A steered wheel turns on a vertical 35 mm spindle. Its controller must find one angle after power-up, and the spindle's locknut must preload the upper tapered bearing. One part does both. Heights are from the thin seal disc on that bearing.

- Lower end: press only within 47 mm diameter, which is the bearing's inner ring. Outside that, stay at least 1 mm off the disc.
- Upper end: the locknut, 52 mm across, bears at 24.7 mm. Clamping force is up to 5 kN.
- A key 10 mm wide stands 3.2 mm out of the spindle, from 0.7 to 22.7 mm.
- An inductive switch, 8 mm across, points at the axis at 12.7 mm height, its tip 28.5 mm from the axis. It senses steel up to 2 mm away.
- The switch must lose the part over an arc centred opposite the key; the controller takes the middle of that arc.
- 120 a year.

The switch wants steel, since its range shrinks on aluminium, so I turn the collar from C45 and blacken it. At 55 mm diameter its surface passes the tip at 1 mm, safely inside the 2 mm range.

The mark is a milled flat, 23 mm from the axis. There the gap grows to 5.5 mm and the switch lets go. The flat is 30 mm wide, so its two ends are far apart and their middle doesn't depend on the exact switching distance. It lies opposite the broached keyway, where it leaves 5.5 mm of wall; on the keyway's side it would leave 2.

A nose of 44 mm diameter, 1.7 mm high, presses on the inner ring and holds the wider body off the seal disc. Its end face has about 470 mm² after chamfer and keyway, so 5 kN gives 11 MPa. The bore is 35.03 mm, to slide on by hand.

The part in CadQuery (millimetres):

```python
"""Index collar. Passes the locknut's preload to the upper bearing; its flat is the steering's index mark. Heights from the seal disc start at z = 65.3, the disc's upper face."""

import cadquery as cq

HUB_L = 65
TAPER = (35, 62, 18)
NILOS = 0.3
NUT_Z = 90
SPINDLE_KEY = (10, 8, 22)
COLLAR_D = 55
INDEX_FLAT = 23


def keyway_top(bore, key):
    return bore / 2 + key[1] * 0.4 + 0.3


bore_r = (TAPER[0] + 0.03) / 2

collar = (
    cq.Workplane("XZ")
    .polyline([
        (bore_r, HUB_L + NILOS),
        (44 / 2, HUB_L + NILOS),
        (44 / 2, HUB_L + 2),
        (COLLAR_D / 2, HUB_L + 2),
        (COLLAR_D / 2, NUT_Z),
        (bore_r, NUT_Z),
    ])
    .close()
    .revolve(360, (0, 0), (0, 1))
    .edges(cq.selectors.RadiusNthSelector(0)).chamfer(0.5)
    .edges(cq.selectors.RadiusNthSelector(-1)).chamfer(0.5)
)

keyway = cq.Workplane("XY", origin=(0, 0, HUB_L)).box(
    keyway_top(TAPER[0], SPINDLE_KEY), SPINDLE_KEY[0], NUT_Z - HUB_L, centered=(False, True, False)
)
index_flat = cq.Workplane("XY", origin=(-COLLAR_D, 0, HUB_L)).box(
    COLLAR_D - INDEX_FLAT, 2 * COLLAR_D, NUT_Z - HUB_L, centered=(False, True, False)
)

result = collar.cut(keyway).cut(index_flat)
```
